Design the long side wall of a small indoor football pitch, the one through which the ball comes back into play. Robots of 0.3 kg run into it at 0.5 m/s.

Take the middle of the wall's playing face at the top of the plywood pitch board as datum. The straight run between the corner pieces is 850 mm. A steel deck lies 128 mm above the board and its edge can sag, so leave it at least 1 mm. Behind the face the board extends 28 mm.

A lift raises the 40 mm ball behind the middle of the wall and rolls it out about 17 mm above the board. The lift's shaft passes a 64 mm wide cut-out in the board, and its ABS housing is fixed to the back of the wall. The lift's stand is screwed down through the board at 42 mm either side of centre, 17 mm behind the face. One per table, 100 a year.

The wall takes light knocks and needs a clean face, so 3 mm ABS will do: it cuts cleanly on a router, bends hot over a form and can be cemented to the lift's housing. Keep it off the laser, which melts the edge and drives toxic fumes out of ABS, hydrogen cyanide among them.

It is an L, 848 mm long. The face rises 126.5 mm, leaving 1.5 mm under the deck. A 26 mm foot turns away from play, so the screws are out of sight and no ball can catch on them. Four 4 mm holes, at 100 and 380 mm either side of centre, hold it to the board. Two more at 42 mm let the lift stand's screws clamp the foot as well.

The ball's hole is 50 mm across, 10 mm more than the ball. Its lowest point is at 14.5 mm, nearly 3 mm under the ball's path, so the ball does not catch on the edge. Below it the foot and the bend are cut away over 64 mm, 7 mm high, because they would otherwise close the lift's cut-out in the board.

The model, in CadQuery:

```python
"""Serve wall."""

import cadquery as cq

T = 1.5  # steel sheet of the table that holds the pitch
CAB_TOP = 615
DECK_Z = 755
WELL_L = 970
WELL_CUT = (104, 60)
WALL_T = 3
WALL_FOOT = 26
PITCH_Z, PITCH_T = CAB_TOP - T, 12
WALL_Z = PITCH_Z + PITCH_T
WALL_H = DECK_Z - 3 - WALL_Z
SIDE_SCREW_YS = (-380, -100, 100, 380)
WALL_SCREW_OFF = 17
SERVE_Z, SERVE_D = 640, 50  # sill and width of the hole that the ball comes back through
STAND_TAB_Y = 42


def angle(t, foot, leaf, width):
    """A bracket: foot on z = 0 along +y, leaf along +z with its outer face on y = 0."""
    return (
        cq.Workplane("YZ")
        .moveTo(0, leaf)
        .lineTo(0, 2 * t)
        .tangentArcPoint((2 * t, 0), relative=False)
        .lineTo(foot, 0)
        .lineTo(foot, t)
        .lineTo(2 * t, t)
        .tangentArcPoint((t, 2 * t), relative=False)
        .lineTo(t, leaf)
        .close()
        .extrude(width / 2, both=True)
    )


def side_wall():
    screws = (
        cq.Workplane("XY")
        .pushPoints([(u, WALL_SCREW_OFF) for u in SIDE_SCREW_YS])
        .circle(4 / 2)
        .extrude(4, both=True)
    )
    return angle(WALL_T, WALL_FOOT, WALL_H, WELL_L - 2 * WELL_CUT[1] - 2).cut(screws)


notch = (
    cq.Workplane("XY")
    .center(0, (WALL_FOOT - 1) / 2)
    .rect(64, WALL_FOOT + 1)
    .extrude(2 * WALL_T + 1)
)
serve_hole = (
    cq.Workplane("XZ")
    .center(0, SERVE_Z - WALL_Z + SERVE_D / 2)
    .circle(SERVE_D / 2)
    .extrude(8, both=True)
)
stand_holes = (
    cq.Workplane("XY")
    .pushPoints([(-STAND_TAB_Y, WALL_SCREW_OFF), (STAND_TAB_Y, WALL_SCREW_OFF)])
    .circle(4 / 2)
    .extrude(4, both=True)
)

wall = side_wall().cut(notch).cut(serve_hole).cut(stand_holes)

result = wall
```
